A 5.3 t submersible stands on deck on two fore-and-aft rails, and we need two of these a year. Measured from the rail's forward end, four cross beams, each 80 mm wide, are welded on top with their centres at 290, 670, 1,450 and 1,750 mm; the floor of a gas bottle's cradle is welded on over the first 250 mm. The beams' undersides stand 90 mm above the deck, and a plastic runner, 80 mm wide and 30 mm thick, lies under the rail's full length, with 6.6 mm screw holes at 100, 1,040 and 1,860 mm. When the craft is set down hard, at 2 g, each rail takes 52 kN spread along the runner. It lives in sea water down to 610 m, and must not trap air.

The beams and the runner leave 90 − 30 = 60 mm of height, so I take 80 × 60 × 6 mm hollow section in stainless 316, which welds to the frame and stands salt water. It is sawn to 1,930 mm, which carries the runner past the last beam.

The longest clear span between beams is 700 mm. With 52,000 / 1,930 = 27 N/mm the bending moment is 27 × 700² / 8 = 1.65 kN·m. The section modulus, less the rounded corners, is 25,700 mm³, so the stress is 64 MPa. If the craft lands on one rail it doubles to 128 MPa, still below the yield of about 205 MPa.

Both ends stay open, so the tube floods and drains by itself. Three M6 threads go straight into the 6 mm bottom wall for the runner's screws; no nuts are needed inside the tube, where a hand can't reach the middle screw.

CAD program (FreeCAD, mm):

```python
"""Keel rail. Forward is -y, and y = 0 lies 480 mm aft of the rail's forward end; z = 0 is at half the tube's height."""

import FreeCAD as App
import Part
from FreeCAD import Vector


BEAM = 80
KEEL_Y0 = -480
KEEL_Y1 = 1450
SKID_SCREW_YS = (-380, 560, 1380)


def oblong(w, h, r, y, length):
    """A bar along y, centred on x = z = 0, with its long edges rounded."""
    bar = Part.makeBox(w, length, h, Vector(-w / 2, y, -h / 2))
    long_edges = [e for e in bar.Edges if e.BoundBox.YLength > length / 2]
    return bar.makeFillet(r, long_edges) if r else bar


def box_tube(y, w, h, wall, length, r=8):
    """Feature: a length of hollow section from y along +y."""
    return oblong(w, h, r, y, length).cut(oblong(w - 2 * wall, h - 2 * wall, max(r - wall, 0), y, length))


rail = box_tube(KEEL_Y0, BEAM, 60, 6, KEEL_Y1 - KEEL_Y0)
# Skid screw holes through the lower wall only
rail = rail.cut([Part.makeCylinder(6 / 2, 8, Vector(0, y, -31)) for y in SKID_SCREW_YS])

result = rail
Part.show(result)
```
